- Cover for the AAA cell in the back of a small toy robot; 300,000 a year.
- Datum: floor z = 0, front-to-rear seam y = 0, centre plane x = 0.
- Opening in the rear shell: 17.4 mm wide from z = 12.0 to 67.1, with a round end of 6.4 mm centred at z = 68.
- Behind the opening's edge the shell has a ledge for the door, 1.2 mm under the outside, at the top and along both sides down to z = 18.1. The way to the cell between the sides is 14.4 mm wide. The round end has a seat at y = 18.4.
- The outside continues the toy's back: y = 24.5 at z = 21, 17.4 at the neck (z = 47.2), 23.2 at z = 62.
- Cell: up to 10.5 mm across, upright at y = 10.4, from z = 18 to 62.5. It must stay in its trough in a drop of 850 mm.
- The shell's floor, z = 10.7 to 12.0, has a window 12 mm wide that ends at y = 19.8.
- At z = 68 an M1.6 thread starts at y = 18.35. The screw is 4 mm long with a 1.15 mm waist, and a washer of 2.8 x 0.3 mm keeps it captive.
- Only a tool may open it.

The cell may be reached only with a tool, yet users change it often, so one screw at the top works with two hooks at the bottom. ABS is moulded to match the shell around it and fed through a hook, where the gate is hidden.

The wall is 1.2 mm. At the neck that just clears the largest cell, so it can't be much thicker there. Two ribs, 6 mm wide, reach in to y = 15.8, 0.15 mm from the largest cell, and keep it in its trough.

The hooks are 2.4 mm wide and 1.3 mm thick, at x = ±3.8. They reach down to z = 10.8, so they catch the window's end without showing below the floor. A 0.5 mm chamfer lets them drop in while the door is tilted.

The screw's eye has a 2.77 mm seat, into which the washer is pressed, then 1 mm of solid plastic under the screw's head. The head sits in a 3.6 mm recess.

The model, in CadQuery:

```python
"""Battery door."""

import math
import cadquery as cq

WALL = 1.2
DRAFT, POST_DRAFT = math.tan(math.radians(0.6)), math.tan(math.radians(1))
HEAD_Z, HEAD_HALF, HEAD_HIGH = 62, 23.7, 22.2
HEAD_DEEP = 23.2
NECK_Z = 48
BODY_HALF, NECK_HALF, HIP_Z = 22.6, 17.5, 20
BELLY_Y, THROAT_Y, BELLY_Z = -24.1, -14.7, 12
BACK_Y, NAPE_Y, BACK_Z = 24.5, 17, 21
BIB_Z = 25
SKIRT_Z, SKIRT_EDGE, SKIRT_SWEEP = 10.2, 2.5, 800  # the underside is a shallow arc for draft
AXLE_Y = -7.6
SEAM_LOW_Z, SEAM_HIGH_Z = 29.3, 32.5  # between these the seam slants from the axle back to the shoulder
WELL_D = 3.6
CELL_Y = 10.4
CELL_Z = 18
CELL_LONG = 44.3
BAY_R = 5.4
DOOR_HALF, DOOR_LOW, DOOR_HIGH = 8.6, 12.1, 67
DOOR_SCREW_Z, DOOR_EYE_D, DOOR_SEAT_Y = 68, 6.2, 18.4
HOOK_X = 3.8
HOOK_Y = 19.8
HOOK_THICK = 1.3
HOOK_DEEP = 1.3
HOOK_LEAD = 0.5
HOOK_PLAY = 0.15
DOOR_SCREW_D = 1.6
WASHER_D = 2.8
WASHER_THICK = 0.3
DOOR_HEAD_Y = DOOR_SEAT_Y + WASHER_THICK + 1
TIGHT = 0.03
FAR = 60


def stepped(z, *rims):
    """A solid round body along y through (y, diameter)."""
    profile = [(rims[0][0], 0), *[(y, d / 2) for y, d in rims], (rims[-1][0], 0)]
    return cq.Workplane("YZ", origin=(0, 0, z)).polyline(profile).close().revolve(360, (0, 0, 0), (1, 0, 0))


def rib(x, z, wide, high, tip, root):
    """A drafted rib along y, with these sizes at its tip."""
    grow = 2 * DRAFT * abs(tip - root)
    return (
        cq.Workplane("XZ", origin=(x, tip, z))
        .rect(wide, high)
        .workplane(offset=tip - root)
        .rect(wide + grow, high + grow)
        .loft(ruled=True)
    )


def ramp(value, start, end):
    t = min(max((value - start) / (end - start), 0), 1)
    return t * t * (3 - 2 * t)


def oval(half, front, rear, full_front, full_rear, widest, count=28):
    """Points of a closed section, from its rear; fullness 2 is an ellipse, 4 nearly square."""
    points = []
    for k in range(count):
        angle = math.radians(360 * k / count)
        c, s = math.cos(angle), math.sin(angle)
        full, deep = (full_rear, rear - widest) if c > 0 else (full_front, widest - front)
        r = (abs(s) ** full + abs(c) ** full) ** (-1 / full)
        points.append((half * r * s, widest + deep * r * c))
    return points


def ring(points):
    spline = cq.Edge.makeSpline([cq.Vector(*p) for p in points], periodic=True, parameters=list(range(len(points) + 1)))
    return cq.Wire.assembleEdges([spline])


def head(inset=0):
    ball = cq.Solid.makeSphere(1, angleDegrees1=-90, angleDegrees2=90)
    ball = ball.rotate(cq.Vector(0, 0, 0), cq.Vector(0, 0, 1), -70).rotate(cq.Vector(0, 0, 0), cq.Vector(1, 0, 0), 6)
    sizes = [[HEAD_HALF - inset, 0, 0, 0], [0, HEAD_DEEP - inset, 0, 0], [0, 0, HEAD_HIGH - inset, HEAD_Z], [0, 0, 0, 1]]
    return cq.Workplane(obj=ball.transformGeometry(cq.Matrix(sizes)))


def trunk_row(z):
    """Half width, front and rear of the body at a height."""
    half = BODY_HALF - (BODY_HALF - NECK_HALF) * max((z - HIP_Z) / (NECK_Z - HIP_Z), 0) ** 3
    front = BELLY_Y + (THROAT_Y - BELLY_Y) * max((z - BELLY_Z) / (NECK_Z - BELLY_Z), 0) ** 2.9
    rear = BACK_Y - (BACK_Y - NAPE_Y) * (abs(z - BACK_Z) / (NECK_Z - BACK_Z)) ** 1.8
    return half, front, rear


def trunk_section(z, inset):
    sizes = [v - way * inset * math.hypot(1, b - a) for v, a, b, way in zip(trunk_row(z), trunk_row(z - 0.5), trunk_row(z + 0.5), (1, -1, 1))]
    rounder = ramp(z, BIB_Z, NECK_Z + 2)
    return oval(*sizes, 2.9 - 0.75 * rounder, 2.3 - 0.25 * rounder, AXLE_Y * (1 - ramp(z, SEAM_LOW_Z - 5, SEAM_HIGH_Z + 5)))


def trunk(inset=0):
    sections = []
    for z in range(8, NECK_Z + 4, 3):
        points = [(x, y, z) for x, y in trunk_section(z, inset)]
        middle = len(points) // 2
        sections.append(ring(points[middle:] + points[:middle]))
    return (
        cq.Workplane(obj=cq.Solid.makeLoft(sections))
        .intersect(skirt(inset))
        .faces("<Z")
        .edges()
        .fillet(SKIRT_EDGE - inset)
    )


def skirt(inset=0):
    """All that lies above the shells' underside."""
    plane = cq.Plane(origin=(-FAR, AXLE_Y, SKIRT_Z + SKIRT_SWEEP), xDir=(0, 0, 1), normal=(1, 0, 0))
    return cq.Workplane(plane).circle(SKIRT_SWEEP - inset).extrude(2 * FAR)


def form(inset=0):
    """Head and body as one solid."""
    return head(inset).union(trunk(inset))


def boss(z, tip, root, d, lead=0.3):
    return stepped(z, (tip, d - 2 * lead), (tip + lead, d), (root, d + 2 * POST_DRAFT * (root - tip)))


def door_line():
    deep = FAR / 2 - CELL_Y
    eye = cq.Workplane("XZ", origin=(0, FAR / 2, DOOR_SCREW_Z)).circle(DOOR_EYE_D / 2).extrude(deep)
    return (
        cq.Workplane("XZ", origin=(0, FAR / 2, (DOOR_LOW + DOOR_HIGH) / 2))
        .rect(2 * DOOR_HALF, DOOR_HIGH - DOOR_LOW)
        .extrude(deep)
        .edges("|Y and <Z")
        .fillet(0.6)
        .edges("|Y and >Z")
        .fillet(0.8)
        .union(eye)
    )


def make_battery_door():
    face, tip, under = HOOK_Y - HOOK_PLAY, DOOR_LOW - HOOK_DEEP, DOOR_LOW + 0.02
    hook_line = [
        (HOOK_Y + 2.6, under),
        (HOOK_Y + 2.6, DOOR_LOW + 1.1),
        (face - HOOK_THICK, DOOR_LOW + 1.05),
        (face - HOOK_THICK, tip),
        (face - HOOK_LEAD, tip),
        (face, tip + HOOK_LEAD),
        (face, under),
    ]
    hook = cq.Workplane("YZ", origin=(HOOK_X - 1.2, 0, 0)).polyline(hook_line).close().extrude(2.4)

    room = form(WALL)
    for up in (6, CELL_LONG - 6):
        room = room.cut(rib(0, CELL_Z + up, 6, 1.05, CELL_Y + BAY_R, FAR / 2))  # keep the cell in its trough
    room = room.cut(boss(DOOR_SCREW_Z, DOOR_SEAT_Y, FAR / 2, DOOR_EYE_D - 0.3))

    washer = [(y, WASHER_D - TIGHT) for y in (DOOR_SEAT_Y - 1, DOOR_SEAT_Y + WASHER_THICK)]
    shank = [(y, DOOR_SCREW_D + 0.2) for y in (DOOR_SEAT_Y + WASHER_THICK, DOOR_HEAD_Y)]
    well = [(DOOR_HEAD_Y, WELL_D), (FAR / 2, WELL_D + 0.3)]
    return (
        form()
        .intersect(door_line())
        .cut(room)
        .union(hook)
        .union(hook.mirror("YZ"))
        .cut(stepped(DOOR_SCREW_Z, *washer, *shank, *well))
    )


result = make_battery_door()
```
